- Encloses the root of the index finger, in a glove whose air-driven actuator lies on the finger's back.
- Datum: the middle of the finger's back at the rear seam; x toward the tip, y toward the little finger, z outward.
- Finger inside: about 17 mm wide and 18.5 mm deep.
- Rear: sewn all round to the glove's body, in a plane through the datum. The plane leans 13°, so that the underside starts further forward, and 7.6° across, with the +y side further back.
- Front: sewn all round to the fingertip's cloth at x = 25 mm. That cloth bends 7.9° down.
- Above: the flat sole of an actuator 19 mm wide.
- Sides: two straps, 3 mm wide and 18 mm apart, sewn on about 8 mm below the top. Each carries up to 12 N.
- 30 a year; worn on bare skin.

The actuator needs a flat, seamless seat, and the straps need flat sides to be sewn to. So the tube has a flat top 18 mm wide, straight sides and a round underside, 19.5 mm deep in all. It is 0.5 mm stretch knit, which gives with the finger.

One piece is cut flat on the laser, about 69.5 mm wide, and rolled. The top folds down at +y into a 7.5 mm flap, and the underside comes up inside it by 5 mm for a lap seam. That keeps the seam out from under the actuator.

The top is 25 mm long. The front edge is mitred by 3.8°, about half of the bend to the fingertip's cloth, so that the two edges meet without a pucker. The rear edge follows the slanted seam, which makes the underside about 4.5 mm shorter there.

The model, in CadQuery:

```python
"""Index sleeve."""

import math
import cadquery as cq

ACT_W = 19

# the index finger's actuator
CHAMBERS, PITCH = 9, 12
CURVE = 33  # degrees from the inlet to the tip, at rest
INLET = (-45.5, 22.6, 73)  # the middle of the sole's rear edge
SPREAD = 8  # toward the thumb
DIP = -4  # toward the table
ROLL = 8  # the crown leans toward the thumb; an actuator lies square on its digit and curls in its own middle plane
JOINT = 6  # the groove at which sleeve and pocket meet, between a finger's two outer joints
DEPTH = 19.5  # of the stall, under the sole
LENGTH = CHAMBERS * PITCH
RADIUS = LENGTH / math.radians(CURVE)

KNIT_T = 0.5
FINGER_R = 9
FINGER_SEAM_X = -92  # each stall is sewn all round to back and palm
FOLD_R, FLAP, SEAM_LAP = 0.5, 7.5, 5  # a stall's flat top folds down into a flap, on which its lap seam is sewn
SEAM_GAP = 0.2


def turn(axis, angle):
    return cq.Location((0, 0, 0), axis, angle)


def station(s):
    """The place s along an actuator's sole, x toward the tip and z toward the crown. The actuator's own origin is the groove at the joint."""
    angle = math.degrees((s - JOINT * PITCH) / RADIUS)
    return cq.Location((0, 0, -RADIUS)) * turn((0, 1, 0), angle) * cq.Location((0, 0, RADIUS))


def seat():
    """Where an actuator lies on the hand."""
    return (
        cq.Location(INLET)
        * turn((0, 0, 1), 180 - SPREAD)
        * turn((0, 1, 0), DIP)
        * turn((1, 0, 0), ROLL)
        * station(0).inverse
    )


def on(s):
    return seat() * station(s)


def finger_seam():
    """The station at which a finger's actuator passes the seam of its stall."""
    return min((k / 10 for k in range(10 * LENGTH)), key=lambda s: abs(on(s).toTuple()[0][0] - FINGER_SEAM_X))


BELLY_R = FINGER_R - (KNIT_T + SEAM_GAP) / 2  # outside; the underside comes up inside the flap
BELLY_Y = BELLY_R - FINGER_R

# A straight tube with a flat top and a round underside, on a chord of its actuator's curve
start, end = finger_seam(), JOINT * PITCH
half = (end - start) / RADIUS / 2
place = on(start) * turn((0, 1, 0), math.degrees(half))  # the rear end of its top, x toward the tip
top_length = 2 * RADIUS * math.sin(half)  # of the flat top
side = DEPTH - BELLY_R  # how far down the flat sides reach
cut_back = (DEPTH + 1) * math.tan(half)  # sleeve and pocket are sewn together all round

# The middle of the cloth round a stall, across x: up the flap, over the top, down, round the underside and up inside the flap
y, top, fold, belly = FINGER_R - KNIT_T / 2, -KNIT_T / 2, FOLD_R + KNIT_T / 2, BELLY_R - KNIT_T / 2
path = (
    cq.Workplane("YZ")
    .moveTo(y, -FLAP)
    .lineTo(y, top - fold)
    .tangentArcPoint((-fold, fold))
    .lineTo(-y + fold, top)
    .tangentArcPoint((-fold, -fold))
    .lineTo(-y, -side)
    .threePointArc((BELLY_Y, -side - belly), (BELLY_Y + belly, -side))
    .lineTo(BELLY_Y + belly, SEAM_LAP - FLAP)
)

# The rolled cloth, trimmed to an outline seen from the side
outline = (
    cq.Workplane("XZ")
    .polyline([
        (-DEPTH, 1),
        (-DEPTH, -DEPTH - 1),
        (top_length - cut_back, -DEPTH - 1),
        (top_length, 0),
        (top_length, 1),
    ])
    .close()
    .extrude(ACT_W, both=True)
)
tube = (
    cq.Workplane("XY", origin=(0, y, -FLAP))
    .rect(4 * top_length, KNIT_T)
    .sweep(path)
    .intersect(outline)
)

# The hand's side of the seam is cut away
beyond_seam = cq.Workplane("YZ", origin=(FINGER_SEAM_X, 0, 0)).rect(400, 400).extrude(-200)

result = tube.intersect(cq.Workplane(obj=beyond_seam.val().moved(place.inverse)))
```
